Job: close the far end of a ball screw slide, support the screw's tail and take the end stops. Datum: middle plane x, table z, seen from the motor.

The tail carries a 28 × 8 mm bearing at z 43, held by a circlip, and ends 3 mm past it. The screw needs freedom to grow lengthwise. The nut comes within 13 mm of this bearing at the end of its stroke, and within 6 mm at the rubber stops, so the nut decides where the axis really lies.

The bed has M5 threads at x ±47, z 11.5 and x ±40, z 55.5, and 4 mm dowels standing out 6 mm at x ±41, z 5.5. The dust cover, 108 mm wide and up to z 84, has M3 threads at x ±46, z 76.6.

Two rubber stops with M3 screws sit at x ±25.5, z 65.5 and push with 3,330 N together. At the end of travel the nut's grease nipple, 6.5 mm across, arrives at x 32.4, z 44.7 and must be reached from outside. Dry dust; 1,200 a year.

If the nut sets the axis, this plate must follow it. Its dowel holes are 4.3 mm for 4 mm pins, so it floats 0.15 mm each way until its screws are tightened, and the pins only keep it from turning. The foot stands 0.2 mm off the table, so it stays clear even at the bottom of that play.

The plate is milled from 6061-T6, 11 mm thick with a 3 mm pad toward the slide. The 28 mm seat is 9 mm deep for an 8 mm bearing, which leaves 1 mm of sliding. A 22 mm pocket behind it clears the circlip and the tail, and 2 mm of metal keeps the dust out.

A 12 mm hole through the plate lets a slim grease coupler reach the nipple. A rubber plug closes it against the dust between greasings. The stops' M3 threads are 8 mm deep.

The part in FreeCAD (millimetres):

```python
"""End plate, drawn from outside: its outer face is at y = 0, the slide lies toward +y, and x runs against the brief's."""

import FreeCAD as App
import Part
from FreeCAD import Vector
from math import cos, radians, sin, tan

WIDTH = 120
HALF = WIDTH / 2
AXIS_Z = 43
EDGE = 0.4  # broken edges
LEAD_IN = 0.5  # mouths of bores and ends of shafts
PITCH = {3: 0.5, 4: 0.7, 5: 0.8, 6: 1.0}
CLEAR = {3: 3.4, 4: 4.5, 5: 5.5}
SUNK_HEAD = {3: 5.5}
DRILL_POINT = 140
PLATE_T = 11
PAD_T, PAD_Z = 3, 74.5  # raised pad that enters the channel and the cover
PLATE_FULL = PLATE_T + PAD_T
ROOF_X, EAVE_Z, CROWN_Z = 54, 79, 84
ROOF = [(ROOF_X, EAVE_Z, 5), (30.5, 82.3, 5.5), (28, CROWN_Z, 2), (0, CROWN_Z)]
PLATE_LIFT = 0.2  # only the base bears on the table
FLANK = [(HALF, PLATE_LIFT, 1), (HALF, 18.5), (HALF - 0.5, 20), (HALF - 0.5, 36.5), (HALF, 38), (HALF, 47, 2), (ROOF_X, 53, 6)]
FOOT_X, RELIEF_Z, RELIEF_RAMP = 19.5, 1, 3  # the underside is relieved between two feet
PLATE_CBORE = (9.5, 5.5)
PLATE_DOWEL, PLATE_DOWEL_DEPTH = (41, 5.5), 7  # place and depth of the holes for the bed's two dowels, which keep the plate from turning
END_DOWEL_HOLE_D = 4.3  # the end plate floats on its dowels until the ball nut has centred its bearing
RECESS_EDGE = 0.3
FLOOR_Z = 14
SEAT_X = 26.5
SIDE_T, SHOULDER_T = 3.5, 2.5
SHOULDER_Z = 48.5
WALL_IN, WALL_OUT, WALL_Z, WALL_UNDER_Z = 37, 44, 61, 51.5
UPPER_PORT = (40, 55.5)
LOWER_PORT = (47, 11.5)
WALL_FOOT_T = 5
GROOVE_Z = 14.5
COVER_T = 1.8
COVER_PORT = (46, 76.6)
CRADLE_D, CRADLE_RISE = 8.5, 0.8  # notches in the pads, raised to bear the bosses in line with their screws
FLANGE_D = 48
NUT_PORT_R = FLANGE_D / 2 - 0.6
NUT_PORT_ANGLE = 3
ELBOW_AXIS = 9
GREASE_HOLE_D = 12  # at the far stop the elbow enters this hole in the end plate, where a slim coupler reaches it from outside
TAIL_L = 11
BEARING_D = 28
BEARING_W = 8
FLOATING_SEAT, CLIP_ROOM = (BEARING_D, BEARING_W + 1), (22, TAIL_L + 1)  # in the end plate the bearing floats by 1
END_BUMPER_AT = (25.5, 65.5)
BUMPER_THREAD = 8


def both(x, *rest):
    """A place on the left and its twin on the right."""
    return [(-x, *rest), (x, *rest)]


def polar(r, angle):
    return r * cos(radians(angle)), r * sin(radians(angle))


PORTS = both(*UPPER_PORT) + both(*LOWER_PORT)
ELBOW_X, ELBOW_RISE = polar(NUT_PORT_R + ELBOW_AXIS, NUT_PORT_ANGLE)
GREASE_HOLE = (-ELBOW_X, AXIS_Z + ELBOW_RISE)  # as seen from outside the end plate


def front(y=0):
    """A face that looks toward -y, away from the slide; its coordinates are x and z."""
    return App.Placement(Vector(0, y, 0), App.Rotation(Vector(1, 0, 0), 90))


def back(y):
    """A face that looks toward +y, to the slide; its coordinates are -x and z."""
    return App.Placement(Vector(0, y, 0), App.Rotation(Vector(0, 0, 1), 180) * App.Rotation(Vector(1, 0, 0), 90))


def placed(shape, plane, places):
    """Copies of a shape at places on a plane."""
    return [shape.transformed((plane * App.Placement(Vector(x, y, 0), App.Rotation())).toMatrix()) for x, y in places]


def outline(corners):
    """A face in XY from (x, y) corners, rounded where a radius follows."""
    points = [Vector(corner[0], corner[1], 0) for corner in corners]
    spans = []
    for i, corner in enumerate(corners):
        point = points[i]
        if len(corner) == 3:
            radius = corner[2]
            to_last = (points[i - 1] - point).normalize()
            to_next = (points[(i + 1) % len(points)] - point).normalize()
            half_angle = to_last.getAngle(to_next) / 2
            reach = radius / tan(half_angle)
            inward = (to_last + to_next).normalize()
            middle = point + inward * (radius / sin(half_angle) - radius)
            spans.append((point + to_last * reach, middle, point + to_next * reach))
        else:
            spans.append((point,))
    edges = []
    for last, span in zip(spans[-1:] + spans[:-1], spans):
        edges.append(Part.LineSegment(last[-1], span[0]).toShape())
        if len(span) == 3:
            edges.append(Part.Arc(*span).toShape())
    return Part.Face(Part.Wire(edges))


def symmetric(half):
    right = [corner for corner in half if corner[0]]
    return outline(right + [(-x, *rest) for x, *rest in reversed(right)])


def turned(corners):
    """A solid of revolution about z, from (radius, z) corners."""
    points = [Vector(r, 0, z) for r, z in corners]
    profile = Part.Face(Part.makePolygon(points + points[:1]))
    return profile.revolve(Vector(0, 0, 0), Vector(0, 0, 1), 360)


def bored(*steps, lead=LEAD_IN, point=False):
    """The room of a hole below z = 0: (diameter, depth) steps under a chamfered mouth."""
    corners, z = [(0, 0), (steps[0][0] / 2 + lead, 0)], lead
    for d, depth in steps:
        corners += [(d / 2, -z), (d / 2, -depth)]
        z = depth
    return turned(corners + [(0, -z - point * steps[-1][0] / 2 / tan(radians(DRILL_POINT / 2)))])


def tapped(d, depth):
    """A blind tapped hole, drilled three pitches past its thread."""
    return bored((d, depth), (d - PITCH[d], depth + 3 * PITCH[d]), lead=EDGE, point=True)


def countersunk(d, depth):
    return bored((CLEAR[d], depth), lead=(SUNK_HEAD[d] - CLEAR[d]) / 2)


def relief(foot_x, stock=0):
    return [(0, RELIEF_Z), (foot_x - RELIEF_RAMP, RELIEF_Z), (foot_x + stock * RELIEF_RAMP / RELIEF_Z, -stock)]


def plate_outline():
    return symmetric([*relief(FOOT_X, -PLATE_LIFT), *FLANK, *ROOF])


def pad_outline():
    """It enters the channel clear of base and walls, guides the cover's skirts and cradles its bosses."""
    side, arm, skirt = WALL_IN - 0.5, WALL_Z + 0.5, ROOF_X - COVER_T - 0.3
    wide, neck = HALF - SIDE_T - 1, WALL_OUT - SHOULDER_T - 1
    low, under, lip = GROOVE_Z + WALL_FOOT_T + 1, SHOULDER_Z - SHOULDER_T - 1, WALL_UNDER_Z - 2
    pad = symmetric([(SEAT_X - 3, FLOOR_Z + 0.3, 2), (SEAT_X + 6, low, 3), (wide, low, 3), (wide, under, 2), (neck, under, 2.2),
                     (neck, lip, 1), (side, lip, 2.2), (side, arm, 2.2), (skirt, arm, 1), (skirt, PAD_Z, 2)])
    cradles = [Part.Face(Part.Wire(Part.Circle(Vector(x, z, 0), Vector(0, 0, 1), CRADLE_D / 2).toShape()))
               for x, z in both(COVER_PORT[0], COVER_PORT[1] + CRADLE_RISE)]
    return pad.cut(cradles).Faces[0]


def edges_at(shape, y):
    """The edges that lie in the plane at y."""
    return [e for e in shape.Edges if all(abs(v.Y - y) < 1e-5 for v in e.Vertexes)]


def plate_blank():
    """The plate with its pad and the holes for its own and the cover's screws: the outer face at y = 0, the pad toward +y."""
    plate = plate_outline().transformed(front().toMatrix()).extrude(Vector(0, PLATE_T, 0))
    plate = plate.makeChamfer(EDGE, edges_at(plate, 0) + edges_at(plate, PLATE_T))
    pad = pad_outline().transformed(front(PLATE_T).toMatrix()).extrude(Vector(0, PAD_T, 0))
    pad = pad.makeChamfer(EDGE, edges_at(pad, PLATE_FULL))
    holes = placed(bored(PLATE_CBORE, (CLEAR[5], PLATE_T), lead=RECESS_EDGE), front(), PORTS)
    holes += placed(countersunk(3, PLATE_T), front(), both(*COVER_PORT))
    return plate.fuse(pad).removeSplitter().cut(holes)


holes = placed(bored((END_DOWEL_HOLE_D, PLATE_DOWEL_DEPTH), lead=EDGE, point=True), back(PLATE_T), both(*PLATE_DOWEL))
holes += placed(bored(FLOATING_SEAT, CLIP_ROOM), back(PLATE_FULL), [(0, AXIS_Z)])
holes += placed(tapped(3, BUMPER_THREAD), back(PLATE_FULL), both(*END_BUMPER_AT))
holes += placed(bored((GREASE_HOLE_D, PLATE_FULL)), front(), [GREASE_HOLE])

result = plate_blank().cut(holes)
Part.show(result)
```
